- Carries the clamping force of two lock nuts to the inner rings of a worm shaft's bearings.
- Datum: the outer face of the last inner ring; distances go outward along the shaft.
- Shaft: 6 mm, with an M6 × 0.5 thread from 5 to 12 mm.
- Inner ring: 8.9 mm outside. The bearing's fixed shield begins at 9.3 mm.
- Two nuts, each 3 mm thick. A coupling stops against the outer one.
- A fixed cap with a 12.4 mm bore surrounds all this and ends at 11 mm. The coupling must stay at least 0.5 mm clear of it.
- Turns at up to 750 rpm; 360 N of thrust in a jam.
- 300 a year.

The thread starts 5 mm from the bearing, so the nuts can't reach the inner ring by themselves. A plain sleeve bridges the gap.

Its length is 6 mm. With two 3 mm nuts the stack ends at 12 mm, which holds the coupling 1 mm clear of the cap. The thread begins 1 mm before the inner nut's face, so that nut can't run out of thread.

The outside is 8.5 mm, inside the inner ring's 8.9 mm, so it can't touch the fixed shield. The bore is 6.1 mm and slides over the shaft. With its edges broken by 0.15 mm, each end bears on about 21 mm²; 360 N makes 17 MPa. That leaves ample room for the nuts' preload, so free-cutting steel will do.

What matters is that the ends are parallel, since a crooked sleeve bends the shaft when the nuts are tightened. It is turned, drilled and parted, then faced square to length.

The part in CadQuery (millimetres):

```python
"""Worm spacer."""

import cadquery as cq

EDGE = 0.3  # twice the broken edges of this part
JOURNAL_D = 6
SPACER_OD, SPACER_L = 8.5, 6

result = (
    cq.Workplane("XY")
    .circle(SPACER_OD / 2)
    .circle((JOURNAL_D + 0.1) / 2)
    .extrude(SPACER_L)
    .faces("<Z or >Z")
    .edges()
    .chamfer(EDGE / 2)
)
```
